A robot's wrist tilts between two cheeks of the forearm. One side runs in the reducer's own bearing, the other in a ball bearing that this part must hold in the right cheek.

Distances in mm from the forearm's middle plane, outward:
- Cheek: from 32 to 39, with a bore of 46 and four M3 threads evenly spaced on a 54 mm circle.
- Bearing: 25 × 37 × 7, already on the wrist's hollow journal, from 33 to 40. The journal ends at 41.5. Its outer ring will be bonded once it has settled.
- A pulley, 23 across, stands on the axis from 42.5, and its belt runs from 44.5.
- Load: 210 N sideways at the tool, 149 mm from the axis, with 56 mm between the two bearings.
- The part is fitted after the bearing and before the pulley, from outside.

The load on this bearing is 210 × 149 / 56 = about 560 N, or 2 MPa over the 37 × 7 mm seat. Aluminium carries that easily, so the cap is turned from 6061-T6 bar.

All its working surfaces share one axis. A 45.96 mm spigot centres it in the cheek, and a 37.03 mm pocket takes the bearing, with 4.5 mm of wall between. The pocket is 0.5 mm deeper than the bearing's outer face, so the ring finds its own place along the axis and isn't strained when the compound sets.

Outside, a flange 62 mm across and 3 mm thick takes the four screws. It ends at 42 mm, and low button heads stay under the belt. A 33 mm opening lets the journal and pulley shaft through, and still leaves a lip in front of the bearing's outer ring.

The part in build123d (millimetres):

```python
"""Trunnion cap."""

import math
from collections import namedtuple
from build123d import *

CUT = Mode.SUBTRACT
CENTRE = ((0, 0),)
PITCH = {2.5: 0.45, 3: 0.5, 4: 0.7, 5: 0.8, 6: 1, 8: 1.25, 10: 1.5, 12: 1.75}
CLEAR = {2.5: 2.9, 3: 3.4, 4: 4.5, 5: 5.5, 6: 6.6, 10: 11}
PLAY = 0.04  # off the diameter of a pilot or spigot
LEAD_IN = 0.4


def polar(r, angle, about=(0, 0)):
    return about[0] + r * math.cos(math.radians(angle)), about[1] + r * math.sin(math.radians(angle))


def bolt_circle(d, count, first=0, about=(0, 0)):
    return [polar(d / 2, first + 360 * k / count, about) for k in range(count)]


def point(axis, level, spot=(0, 0)):
    """A spot gives the other two of x, y, z, in that order."""
    k = "XYZ".index(axis[-1])
    return Vector(*spot[:k], level, *spot[k:])


def heading(way):
    return point(way, -1 if way[0] == "-" else 1)


def seat(way, level, spot=(0, 0), angle=0):
    """A place on a face: its z points out of the face, its x at that angle among the face's spots."""
    return Plane(point(way, level, spot), x_dir=point(way, 0, polar(1, angle)), z_dir=heading(way)).location


class Holes(namedtuple("Holes", "way level spots d depth kind turn", defaults=["plain", 0])):
    """Like holes in the face that looks that way, turned about z by turn. kind: plain, flat, reamed, bored, tapped, tapped flat or tapped through."""

    def seats(self, lift=0):
        return [Rot(0, 0, self.turn) * seat(self.way, self.level, s) * Pos(0, 0, lift) for s in self.spots]

    def threads(self):
        return [{"male": False, "d": self.d, "pitch": PITCH[self.d], "from": a.position, "to": b.position} for a, b in zip(self.seats(), self.seats(-self.depth))]

    @property
    def floor(self):
        return self.level + (self.depth if self.way[0] == "-" else -self.depth)

    @property
    def pilot(self):
        """Diameter and full depth of the drill that goes first."""
        if self.kind.startswith("tapped"):
            return round(self.d - PITCH[self.d] + 0.001, 1), self.depth + 2 * PITCH[self.d] * (self.kind != "tapped through")
        return (self.d - (0.2 if self.d > 4 else 0.1), self.depth + 1) if self.kind == "reamed" else (self.d, self.depth)


def polygon(points):
    """Corners (u, v), or (u, v, radius) where they are rounded."""
    with BuildSketch(mode=Mode.PRIVATE) as s:
        with BuildLine():
            Polyline(*[p[:2] for p in points], close=True)
        make_face()
        for u, v, r in (p for p in points if any(p[2:])):
            fillet(s.vertices().sort_by_distance((u, v, 0))[0], r)
    return s.sketch


def spun(profile, axis="Z", spots=CENTRE, mode=Mode.ADD, at=Location()):
    """Revolves a closed profile of (diameter, level), or (diameter, level, radius), about each spot."""
    solid = revolve(Plane.XZ * polygon([(p[0] / 2, *p[1:]) for p in profile]), Axis.Z, mode=Mode.PRIVATE).solid()
    add([at * seat(axis, 0, s, 97) * solid for s in spots], mode=mode, clean=False)


def drill(*patterns, at=Location()):
    tools = []
    for h in patterns:
        (d, deep), r = h.pilot, h.d / 2
        outline = [(0, 0), *([(r + LEAD_IN, 0), (r, -LEAD_IN)] if h.kind == "bored" else [(r, 0)]), (r, -h.depth)]
        outline += [(d / 2, -h.depth), (d / 2, -deep), (0, -deep - 0.3 * d * (h.kind != "tapped flat"))] if deep > h.depth else [(0, -h.depth)]
        tool = revolve(Plane.XZ * polygon(outline), Axis.Z, mode=Mode.PRIVATE).solid()
        tools += [at * place * Rot(0, 0, 97) * tool for place in h.seats()]
    add(tools, mode=CUT, clean=False)


def steps(start, *runs, inside=False, lead=LEAD_IN):
    """One side of a turned section, from runs of (diameter, end level); each edge that stands out has a lead-in."""
    way, line = (2 if inside else -2), []
    for k, (d, end) in enumerate(runs):
        first, last = (not 0 <= j < len(runs) or (runs[j][0] - d) * way > 6 * lead for j in (k - 1, k + 1))
        line += [(d + way * lead, start), (d, start + lead)] if first and lead else [(d, start)]
        line += [(d, end - lead), (d + way * lead, end)] if last and lead else [(d, end)]
        start = end
    return line


def bores(start, *runs, lead=LEAD_IN):
    return steps(start, *runs, inside=True, lead=lead)


def turned(outside, inside=None):
    spun(outside + (inside[::-1] if inside else [(0, outside[-1][1]), (0, outside[0][1])]))


Reducer = namedtuple("Reducer", "spline_d spline_top ring_d ring_top top flex_d spline_pcd ring_pcd ring_screws screw pilot_d shaft_d hollow pulley_seat o_rings")
FLAT_17 = Reducer(62, 7, 80, 16, 18.5, 43, 54, 74, 8, 3, 46, 8, 0, None, [None, (66, 1)])
FOREARM_SIDE = 39
FORK_HALF = 32
BEARING_6805 = (25, 37, 7, 28.8)
BEARING_PLAY = 0.03
TRUNNION_BEARING = 33
CAP_FLANGE = 3
CAP_D, CAP_TOP = 62, FOREARM_SIDE + CAP_FLANGE
j5_cap_holes = Holes("+Z", CAP_TOP, bolt_circle(FLAT_17.spline_pcd, 8), CLEAR[3], CAP_FLANGE)
trunnion_cap_outside = steps(FORK_HALF + 0.5, (FLAT_17.pilot_d - PLAY, FOREARM_SIDE), (CAP_D, CAP_TOP))
trunnion_cap_inside = bores(FORK_HALF + 0.5, (BEARING_6805[1] + BEARING_PLAY, TRUNNION_BEARING + BEARING_6805[2] + 0.5), (33, CAP_TOP), lead=0.3)
trunnion_cap_holes = j5_cap_holes._replace(spots=bolt_circle(FLAT_17.spline_pcd, 4))

with BuildPart() as p:
    turned(trunnion_cap_outside, trunnion_cap_inside)
    drill(trunnion_cap_holes)

result = p.part
```
